- The handle by which the user pulls open a saw's plastic wheel door, against a snap catch.
- Two per saw, so 6,000 a year.
- Datum: the floor of a round recess in the door, 18 mm wide at its mouth and 3 mm deep. The knob stands on this floor.
- A brass insert with an M6 thread, 7 mm outside and 24 mm long, lies on the axis with its end flush with the floor. A stud from inside the door screws into it.
- Pull: up to 100 N by the fingertips.
- Fingers need at least 15 mm between head and door.
- Dust, hand sweat, frequent handling.

The knob needs a hard, wear-proof surface and a firm hold on brass. I compression mould it in bakelite round the insert. A pull of 100 N then loads the bond with only 100 / (π x 7 x 24) = 0.2 MPa.

The stem is 16 mm thick at its foot, so it drops into the 18 mm recess and hides the edge. The head starts 22 mm above the floor, which leaves 19 mm for the fingers over the door's face.

The head is 38 mm across and 10.5 mm high. It is hollow underneath, with a rim of about 2.5 mm, because a thick lump would cure slowly and unevenly. The mould parts at this rim.

A dimple 2.5 mm deep marks the top, and 6 mm of bakelite remains between it and the insert.

The model, in CadQuery:

```python
"""Door knob. Moulded over its brass insert, and hollow under the head"""

import cadquery as cq

BRASS_INSERT_D = 7
KNOB_INSERT_L = 24
DOOR_KNOB_R, DOOR_KNOB_H, DOOR_KNOB_STEM, DOOR_STEM_R, DIMPLE_R, DIMPLE_DEPTH = 19, 32.5, 22, 8, 13, 2.5

r, top, stem, socket = DOOR_KNOB_R, DOOR_KNOB_H, DOOR_KNOB_STEM, BRASS_INSERT_D / 2

# Half section: (radius, height)
outline = (
    cq.Sketch()
    .polygon([
        (0, KNOB_INSERT_L),
        (socket, KNOB_INSERT_L),
        (socket, 0),
        (DOOR_STEM_R, 0),
        (DOOR_STEM_R + 0.5, top - 3.5),
        (r - 2.7, top - 4),
        (r - 2.5, stem),
        (r, stem),
        (r - 0.2, top - 1.5),
        (7, top),
        (0, top),
        (0, KNOB_INSERT_L),
    ])
    # Roof of the hollow
    .vertices(cq.selectors.BoxSelector((DOOR_STEM_R + 0.4, top - 4.1, -1), (r - 2.6, top - 3.4, 1)))
    .fillet(1.5)
    .reset()
    # Rim of the head
    .vertices(cq.selectors.NearestToPointSelector((r - 0.2, top - 1.5, 0)))
    .fillet(4)
    .reset()
)

knob = cq.Workplane("XZ").placeSketch(outline).revolve(360, (0, 0), (0, 1))
dimple = cq.Workplane("XY").sphere(DIMPLE_R).translate((0, 0, top + DIMPLE_R - DIMPLE_DEPTH))

result = knob.cut(dimple)
```
